A warning lamp on a robot's frame must be tilted once, by up to 35 degrees, and then stay put; this part carries it on a 40 mm wide slotted rail that takes an M6 slot nut. The lamp swings on a cast lug 40 mm wide and rounded to a 10 mm radius about the tilt axis, with an M6 thread in each side. Beside the lug, the lamp's body leaves a 12 mm radius free about that axis. The heavier lamp weighs 0.48 kg with its centre about 50 mm above that axis. A 3 g jolt asks 0.7 N m of holding torque; use is indoors, within reach of hands, and two are needed a year.

The lug has a thread in each side, so a fork with a screw through each leg suits it. I bend it from 3 mm steel, 20 mm wide, then tumble and powder coat it. The legs' ends are rounded to 8 mm, so they reach 10.8 mm from the tilt axis and stay within the 12 mm that the lamp leaves free; square ends would reach 14.1 mm.

The legs stand 40.5 mm apart. A 0.07 mm coat on each still leaves 0.36 mm for the lug to slip in, and the screws then draw the legs against it. With toothed washers, two screws at about 3 kN, a friction of 0.2 and a 4.35 mm mean radius hold roughly 5 N m, against 0.7.

The tilt axis is 17 mm above the rail. The base takes 3 mm and the button head of its M6 screw 3.3 mm, which leaves 0.7 mm under the round lug at any tilt. One 6.6 mm hole in the base also lets the foot be turned before tightening.

CAD program (build123d, mm):

```python
"""Lamp foot."""

from build123d import *

UP = (0, 0, 1)
LEFT = (1, 0, 0)
CUT = Mode.SUBTRACT
CLEAR = {3: 3.4, 4: 4.5, 5: 5.5, 6: 6.6, 8: 9}
LAMP_FOOT_T, LAMP_FOOT_W, LAMP_LUG, LAMP_PIVOT = 3, 20, 40, 17
LAMP_PLAY = 0.5  # the lug slips into the coated fork, and its screws draw the legs in
LAMP_FORK = LAMP_LUG + LAMP_PLAY


def facing(point, way, x_dir=None):
    return Plane(point, x_dir=x_dir, z_dir=way).location


def boss(d, length, points=((0, 0, 0),), way=UP, mode=Mode.ADD):
    with Locations(*[facing(p, way) for p in points]):
        Cylinder(d / 2, length, align=(Align.CENTER, Align.CENTER, Align.MIN), mode=mode)


def holes(d, depth, points=((0, 0, 0),), way=UP):
    boss(d, depth, points, way, CUT)


def folded(path, t, plane):
    """Section of a strip whose left face follows path, with square bends of inside radius t."""
    path = [Vector(p) for p in path]
    ways = [(b - a).normalized() for a, b in zip(path, path[1:])]
    rights = [Vector(), *[Vector(w.Y, -w.X) * t for w in ways], Vector()]
    other = [p + a + b for p, a, b in zip(path, rights, rights[1:])]
    with BuildSketch(plane) as sketch:
        Polygon(*other, *path[::-1], align=None)
        for k in range(1, len(path) - 1):
            inner, outer = (path[k], other[k]) if ways[k - 1].cross(ways[k]).Z > 0 else (other[k], path[k])
            fillet(sketch.vertices().sort_by_distance(inner)[0], t)
            fillet(sketch.vertices().sort_by_distance(outer)[0], 2 * t)
    return sketch.sketch


t, top = LAMP_FOOT_T, LAMP_PIVOT + LAMP_FOOT_W / 2
with BuildPart() as foot:
    extrude(folded([(-LAMP_FORK / 2, top), (-LAMP_FORK / 2, t), (LAMP_FORK / 2, t), (LAMP_FORK / 2, top)], t, Plane.XZ), LAMP_FOOT_W / 2, both=True)
    fillet(foot.edges().filter_by(Axis.X).group_by(Axis.Z)[-1], LAMP_FOOT_W / 2 - 2)
    holes(CLEAR[6], t)
    holes(CLEAR[6], LAMP_FORK + 2 * t, [(-LAMP_FORK / 2 - t, 0, LAMP_PIVOT)], LEFT)

result = foot.part
```
